A hollow 30 mm spindle carries one side of a tilting head in two ball bearings. A slotted nut on its end clamps the bearings' inner rings, but the nut's thread doesn't reach the bearing. Something must fill the gap.

All lengths count from the outer face of the outer bearing:
- The spindle is 30 mm in diameter. Its M30x1.5 thread runs from 11 mm to its end at 24 mm. A flat, 13 mm from the axis, runs along one side from 6 mm to the end.
- The nut is 7 mm thick, with a contact face 38 mm across. Its whole height should be on the thread.
- The bearing is a 6006. Its inner ring's face reaches from 30 to 38 mm in diameter; the seal beyond must not be touched.
- The nut may clamp with 5 kN.
- The head swings through 55°, slowly, and the clamped stack turns with it.

Quantity: 300 a year.

A plain sleeve passes the nut's force to the inner ring. Its length may lie between 11 mm, where the thread starts, and 17, where the nut would run off the end. I choose 16.7: the nut then ends at 23.7, just inside the spindle's end, with all its turns engaged, save for the sixth of each that the flat cuts away, and over 5 mm of spare thread behind it for drawing up.

The outside is 36 mm. That bears on nearly half of the inner ring's face. The bore is 30.2, so the sleeve slides over the thread and can sit at most 0.1 mm off centre, which keeps it at least 0.9 mm clear of the seal all round.

With 0.5 mm chamfers, the end faces keep about 198 mm². 5,000 / 198 = 25 MPa, which C45 takes without setting, so the nut stays tight. It is turned from bar in one chucking and parted off, which keeps bore and first face square to each other.

The part in build123d (millimetres):

```python
"""Idle spacer."""

import math
from build123d import *

JOINT_BEARING = (30, 55, 13)
BEARING_Z = (2, 28)
GEAR_Z = 48
GEAR_W = 8
SECTOR_WASHER_T = 1.5
SECTOR_SHIM_T = 0.2
NUT_Z = GEAR_Z + GEAR_W + SECTOR_SHIM_T + SECTOR_WASHER_T


def sin(degrees):
    return math.sin(math.radians(degrees))


def tan(degrees):
    return math.tan(math.radians(degrees))


def radius_of(corner):
    return corner[2] if len(corner) > 2 else 0


def run(points, radii, closed=False):
    """Straights through the points, with an arc in each corner that has a radius."""
    points, edges, stops = [Vector(p) for p in points], [], []
    for k, (p, r) in enumerate(zip(points, radii)):
        if not r:
            stops.append((p, None, p))
            continue
        a, b = (points[k - 1] - p).normalized(), (points[(k + 1) % len(points)] - p).normalized()
        half = a.get_angle(b) / 2
        stops.append((p + a * (r / tan(half)), p + (a + b).normalized() * (r / sin(half) - r), p + b * (r / tan(half))))
    for k, (first, middle, last) in enumerate(stops):
        if middle is not None:
            edges.append(Edge.make_three_point_arc(first, middle, last))
        following = stops[(k + 1) % len(stops)][0]
        if (closed or k + 1 < len(stops)) and (following - last).length > 1e-5:
            edges.append(Edge.make_line(last, following))
    return Wire(edges)


def outline(corners, plane=Plane.XY):
    """The face inside an outline, looking along the plane's normal."""
    face = Face(run([c[:2] for c in corners], [radius_of(c) for c in corners], closed=True))
    return plane * (face if face.normal_at().Z > 0 else -face)


def steps(sizes, inside=False, edge=0.5):
    """Points (r, z) along a row of (diameter, from, to), with a chamfer on each edge that stands out."""
    points, way = [], -1 if inside else 1
    for k, (d, z0, z1) in enumerate(sizes):
        first, last = (j in (-1, len(sizes)) or way * (d - sizes[j][0]) > 2 * edge for j in (k - 1, k + 1))
        points += [(d / 2 - way * edge, z0), (d / 2, z0 + edge)] if first else [(d / 2, z0)]
        points += [(d / 2, z1 - edge), (d / 2 - way * edge, z1)] if last else [(d / 2, z1)]
    return points


def turned(outside, inside=()):
    bore = steps(inside, True) if inside else [(0, outside[0][1]), (0, outside[-1][2])]
    revolve(outline(steps(outside) + bore[::-1], Plane.XZ), Axis.Z)


def sleeve(outside, bore, length):
    return [(outside, 0, length)], [(bore, 0, length)]


IDLE_SPACER = sleeve(36, JOINT_BEARING[0] + 0.2, NUT_Z - BEARING_Z[1] - JOINT_BEARING[2])


def lathe_piece(outside, inside):
    with BuildPart() as piece:
        turned(outside, inside)
    return piece.part


result = lathe_piece(*IDLE_SPACER)
```
